- The outer segment of a robot hand's index and little fingers; it presses on what the hand holds.
- Datum: the middle-joint axis, with x along the segment.
- It turns on a 5 mm axle, 15 mm long, between two side bars that stand 15 mm apart and reach 4.3 mm round the axis.
- A 3 mm pin, 14 mm long and parallel to the axle, drives it. The pin lies 12 mm from the axis, 40° below x, and turns in two prongs with an 8.4 mm gap.
- The end should lie 45 to 55 mm from the axis.
- Neighbouring fingers leave 23 mm of width at the knuckles. They converge toward the wrist, so in a full fist the centre lines are as little as 20.1 mm apart at this segment's widest part. The tip beside it is 20.5 mm wide.
- Load: about 2 N at the end in use, 10 N in a knock.
- Used indoors, 100 a year.

This segment is a small bell crank with a finger-shaped end. I make it solid in sintered PA12, which gives the rounded shape without a mould.

The neck is 14.4 mm wide, so it has 0.3 mm on each side between the bars. Its bore is drilled to 5.1 mm to turn on the axle. The lever below it is 7.8 mm thick, 0.6 mm less than the prongs' gap. The pin is pressed into a hole reamed to 2.97 mm, so it turns only in the prongs.

The oval body starts 7.5 mm from the axis, only 13 mm wide, clear of the side bars. It swells to 18.5 × 14 mm for a broad contact and rounds off at 50 mm. At 20.5 mm, the width of the tip beside it, the two would overlap by 20.5 − 20.1 = 0.4 mm in a full fist, and rub. At 18.5 mm it leaves 20.1 − (18.5 + 20.5) / 2 = 0.6 mm. The next row toward the end is 17 mm wide, to keep the loft from bulging where the fingers lie closer still.

A 10 N knock bends the oval's root with 10 × 42.5 = 425 N mm. The 13 × 8.5 mm oval alone has a modulus of 92 mm³, so it sees under 5 MPa.

CAD program (CadQuery, mm):

```python
"""Short fingertip."""

import math
import cadquery as cq

PLAY = 0.6  # between printed faces that move
EASY = 0.1  # a drilled hole over the pin or shoulder that turns in it
TIGHT = 0.03  # a reamed hole under the dowel that is pressed into it
FINGER_AXLE = (5, 2.5, 15, 8)
DIGIT_BORE = FINGER_AXLE[0] + EASY
JOINT_PIN = (3, 14)
TIP_LEVER, TIP_LEVER_ANGLE, TIP_SET = 12, -85, 45  # from the middle joint to the phalanx's pin; how far the tip of an open digit is hooked
NOSE_HALF = (FINGER_AXLE[2] - PLAY) / 2
LUG_HALF = 3.9
AXLE_BOSS = 4.2
PIN_BOSS = 3.2
TIPS = {"index": 50, "middle": 57, "ring": 57, "little": 50, "thumb": 39}  # from the middle joint
TIP_ROOT = 7.5  # where the oval begins
TIP_ROWS = [(0, 13, 8.5), (0.16, 17, 12), (0.37, 18, 14), (0.58, 18.5, 14), (0.77, 17, 12.5), (0.91, 13, 9), (0.97, 8, 5.5), (1, 2.5, 1.8)]  # share of its length, wide, thick; it clears the tip beside it in a full fist


def polar(r, angle, centre=(0, 0)):
    return centre[0] + r * math.cos(math.radians(angle)), centre[1] + r * math.sin(math.radians(angle))


def bearing(a, b):
    return math.degrees(math.atan2(b[1] - a[1], b[0] - a[0]))


TIP_DRIVE = polar(TIP_LEVER, TIP_LEVER_ANGLE + TIP_SET)  # the same pin, on the tip


def through(at, d, half, lead=0.3):
    """Across a digit at a point of its side view, between two faces that lie half from its middle."""
    r = d / 2
    return (
        cq.Workplane("XY", origin=(at[0], 0, at[1]))
        .polyline([(0, -half), (r + lead, -half), (r, lead - half), (r, half - lead), (r + lead, half), (0, half)])
        .close()
        .revolve(360, (0, 0, 0), (0, 1, 0))
    )


def web(a, ra, b, rb, half):
    """Two circles and what lies between their tangents, half to each side of the middle."""
    along, spread = bearing(a, b), math.degrees(math.acos((ra - rb) / math.dist(a, b)))
    return (
        cq.Workplane("XZ")
        .moveTo(*polar(ra, along - spread, a))
        .lineTo(*polar(rb, along - spread, b))
        .threePointArc(polar(rb, along, b), polar(rb, along + spread, b))
        .lineTo(*polar(ra, along + spread, a))
        .threePointArc(polar(ra, along + 180, a), polar(ra, along - spread, a))
        .close()
        .extrude(half, both=True)
    )


length = TIPS["index"]

rows = [
    cq.Workplane("YZ", origin=(TIP_ROOT + share * (length - TIP_ROOT), 0, 0)).ellipse(wide / 2, thick / 2).val()
    for share, wide, thick in TIP_ROWS
]
oval = cq.Workplane(obj=cq.Solid.makeLoft(rows))

neck = web((0, 0), AXLE_BOSS, (10, 0), 2.2, NOSE_HALF)

lever = (
    cq.Workplane("XZ")
    .polyline([(0, 0), TIP_DRIVE, (13, 0)])
    .close()
    .extrude(LUG_HALF, both=True)
    .union(web((0, 0), AXLE_BOSS - 0.5, TIP_DRIVE, PIN_BOSS, LUG_HALF))
    .union(web((13, 0), PIN_BOSS, TIP_DRIVE, PIN_BOSS - 0.2, LUG_HALF))
)

result = (
    oval.union(neck)
    .union(lever)
    .cut(through((0, 0), DIGIT_BORE, NOSE_HALF))
    .cut(through(TIP_DRIVE, JOINT_PIN[0] - TIGHT, LUG_HALF))
)
```
